We need the foot of a 3.4 kg cabinet transformer, 20,000 a year. It joins the laminated steel core to the customer's panel and is the core's only earth path.

Take the centre of the foot as datum, x along the core's stack. The core stands on it, 57 mm in x and 95.25 mm in y, and must be fixed and bonded along its two sides at y = ±47.6. The assembled transformer, foot included, is then coated in insulating varnish and baked. The panel has four holes for No. 10 screws (4.83 mm), at 73 mm in x and either 79.4 or 63.5 mm in y; both patterns must fit. Hole positions vary by a millimetre or two in x. The coil overhangs the foot from 15.9 mm above its top face. Panel space is 150 x 105 mm. Wires may pull 60 N sideways, 78 mm up.

A flat plate does the whole job, so it is pierced and blanked from 1.5 mm DC01, which welds well. It is 95.25 mm wide, the same as the core, so a weld can run along each side where the two edges meet. That weld also bonds the core to the foot. From the foot, the earth path runs through the screws into the panel, and the varnish would block it: each screw needs a toothed washer under its head that cuts through to the steel, and must meet bare metal in the panel. The mounting instructions must say so.

Each corner has two slots, one for each hole pattern. They are 5.2 mm wide for the 4.83 mm screw and 9.5 mm long, which allows about 2 mm either way in x. The plate is 87 mm long, leaving 2.25 mm beyond the slots: 1.5 thicknesses, enough for a clean punched web. Between the two slots of a corner 2.7 mm remains. A window of 6.2 x 52 mm lies between the slots at each end. The outer corners are rounded 0.8 mm.

CAD program (CadQuery, mm):

```python
"""Base."""

import cadquery as cq

UNIT = 25.4 * 5 / 8
CORE_W = 6 * UNIT
BASE_L, BASE_T, BASE_R = 87, 1.5, 0.8
MOUNT_X, MOUNT_YS = 73, (5 * UNIT, 4 * UNIT)
SLOT_L, SLOT_W = 9.5, 5.2
CUTOUT_W, CUTOUT_L, CUTOUT_R = 6.2, 52, 2

base = (
    cq.Workplane("XY")
    .box(BASE_L, CORE_W, BASE_T, centered=(True, True, False))
    .edges("|Z")
    .fillet(BASE_R)
)

for mount_y in MOUNT_YS:
    base = (
        base.faces(">Z")
        .workplane(origin=(0, 0, BASE_T))
        .rarray(MOUNT_X, mount_y, 2, 2)
        .slot2D(SLOT_L, SLOT_W)
        .cutThruAll()
    )

cutouts = (
    cq.Workplane("XY")
    .pushPoints([(-MOUNT_X / 2, 0), (MOUNT_X / 2, 0)])
    .rect(CUTOUT_W, CUTOUT_L)
    .extrude(BASE_T)
    .edges("|Z")
    .fillet(CUTOUT_R)
)

result = base.cut(cutouts)
```
